A bar of 316 stainless steel, 40 x 20 x 6 mm with a 5 mm hole through its middle, has to hang under the rear strap of a pool cleaner, where its weight draws the cleaner back down after it has climbed the pool's curved edge. Design what carries it. The strap is 25.5 mm wide and 5.2 mm thick, soft, and straight at that place; the carrier is slid on over its free end by hand and must then stay put while the strap knocks against walls and the floor. A 4.5 mm hole elsewhere in the strap, where it sags in a bend of 130 mm radius, may serve as a second, locked place. No metal may touch the vinyl liner. It works in chlorinated water and sun, and 40,000 are wanted each year.

One soft moulding can hold both bar and strap, with no fastener to rust or scratch. TPU stretches enough for that, and strips off the mould over its own lips.

The bar snaps into a pocket that opens toward the strap. It has 0.1 mm of play all round, and a lip over each long edge, 8 mm long, holds it. The strap then closes the pocket. Below, a rounded belly reaches 17.5 mm under the strap's middle and leaves about 6 mm of soft material beneath the middle of the steel and 2 mm beneath its ends.

Two bands, 69 mm apart and 6 mm long, grip the strap. Their openings are 25.1 x 4.8 mm, 0.4 mm under the strap's size each way, with a flared outer end to start it. A peg rises through the bar's hole and presses 0.4 mm into the strap, which adds friction; it narrows to 4.1 mm above the bar to fit the strap's hole. In a straight strap it would enter that hole by only 0.4 mm. But the bend there is some 4.5 mm deep over the bands' 69 mm, so the strap can settle through the 1.4 mm gap onto the belly, and the peg then enters by 1.8 mm.

CAD program (CadQuery, mm):

```python
"""Weight holder."""

import math

import cadquery as cq

DRAFT = 0.7
STRAP_W = 25.5
STRAP_T = 5.2
STRAP_HOLE_D = 4.5
BAND_PITCH, BAND_L, BAND_T, BAND_GRIP, BAND_LEAD = 69, 6, 2.2, 0.4, 0.6
BELLY_L, BELLY_DEPTH, BELLY_R, PEG_H, PEG_PRESS = 68, 17.5, 4, 1.8, 0.4
WEIGHT_W, WEIGHT_T, WEIGHT_L, WEIGHT_HOLE_D = 20, 6, 40, 5
POCKET_PLAY, POCKET_LIP, POCKET_LIP_H, POCKET_LIP_L = 0.1, 0.7, 1.2, 8    # the weight snaps in under the strap


def rounded_rect(width, height, radius):
    return cq.Sketch().rect(width, height).vertices().fillet(radius)


def turned(points):
    """A body of revolution about z from its (r, z) corners."""
    return cq.Workplane("XZ").polyline(points).close().revolve(360, (0, 0), (0, 1))


BELLY_Z = -STRAP_T / 2 - PEG_H + PEG_PRESS
WEIGHT_Z = BELLY_Z - POCKET_LIP_H - WEIGHT_T / 2


def band_opening(way):
    """Where the strap runs through one of the holder's bands, with a lead-in at the outer end."""
    outer = (BAND_PITCH + BAND_L) / 2
    sections = [
        rounded_rect(STRAP_W - BAND_GRIP + 2 * grow, STRAP_T - BAND_GRIP + 2 * grow, 1 + grow).moved(
            cq.Location(cq.Vector(0, 0, -way * y))
        )
        for y, grow in ((outer - BAND_L - 0.5, 0), (outer - 2 * BAND_LEAD, 0), (outer, BAND_LEAD), (outer + 0.5, BAND_LEAD))
    ]
    return cq.Workplane("XZ").placeSketch(*sections).loft(ruled=True)


def weight_pocket():
    """The weight's pocket, open toward the strap, with a lip over each long edge"""
    half, floor, lip = WEIGHT_W / 2 + POCKET_PLAY, WEIGHT_Z - WEIGHT_T / 2, WEIGHT_Z + WEIGHT_T / 2
    section = [(half + 1, lip), (WEIGHT_W / 2 - POCKET_LIP, lip), (WEIGHT_W / 2 - POCKET_LIP, lip + 0.4), (half + 0.3, BELLY_Z), (half + 1, BELLY_Z)]
    lip_right = cq.Workplane("XZ").polyline(section).close().extrude(POCKET_LIP_L / 2, both=True)
    depth = BELLY_Z - floor
    lean = depth * math.tan(math.radians(DRAFT))
    return (
        cq.Workplane("XY", origin=(0, 0, BELLY_Z))
        .rect(2 * (half + lean), WEIGHT_L + 2 * (POCKET_PLAY + lean))
        .extrude(-depth, taper=DRAFT)
        .cut(lip_right)
        .cut(lip_right.mirror("YZ"))
    )


def holder_outside():
    half, top = STRAP_W / 2 + BAND_T, STRAP_T / 2 + BAND_T
    belly = (
        cq.Workplane("YZ")
        .moveTo(-BELLY_L / 2, BELLY_Z - 1)
        .threePointArc((0, -BELLY_DEPTH), (BELLY_L / 2, BELLY_Z - 1))
        .lineTo(BELLY_L / 2, BELLY_Z)
        .lineTo(-BELLY_L / 2, BELLY_Z)
        .close()
        .extrude(half, both=True)
    )

    profile = (
        cq.Sketch()
        .polygon([
            (-half + 0.5, BELLY_Z + 6),
            (-half + 1, -BELLY_DEPTH - 0.2),
            (half - 1, -BELLY_DEPTH - 0.2),
            (half - 0.5, BELLY_Z + 6),
            (-half + 0.5, BELLY_Z + 6),
        ])
        .vertices("<Y")
        .fillet(BELLY_R)
    )
    sag = BELLY_DEPTH + BELLY_Z - 1
    axis_z = (BELLY_L ** 2 / 4 + sag ** 2) / (2 * sag) - BELLY_DEPTH
    rounded = cq.Workplane("XZ").placeSketch(profile).revolve(360, (0, axis_z), (1, axis_z))

    seat = cq.Workplane("XY", origin=(0, 0, BELLY_Z)).placeSketch(rounded_rect(2 * half, BAND_L, 1.5))
    band = (
        seat.extrude(top - BELLY_Z, taper=1)
        .union(seat.extrude(-(BAND_T + 0.8), taper=1))
        .faces("<Z or >Z")
        .edges()
        .fillet(1.2)
    )

    # The peg rises from the pocket's floor through the weight, and presses the strap against the bands
    post, peg, floor = WEIGHT_HOLE_D / 2 - POCKET_PLAY, STRAP_HOLE_D / 2 - 0.2, WEIGHT_Z - WEIGHT_T / 2
    return (
        belly.intersect(rounded)
        .union(band.translate((0, -BAND_PITCH / 2, 0)))
        .union(band.translate((0, BAND_PITCH / 2, 0)))
        .cut(weight_pocket())
        .union(turned([(0, floor), (post, floor), (peg, BELLY_Z), (peg - 0.4, BELLY_Z + PEG_H), (0, BELLY_Z + PEG_H)]))
    )


result = holder_outside().cut(band_opening(1)).cut(band_opening(-1))
```
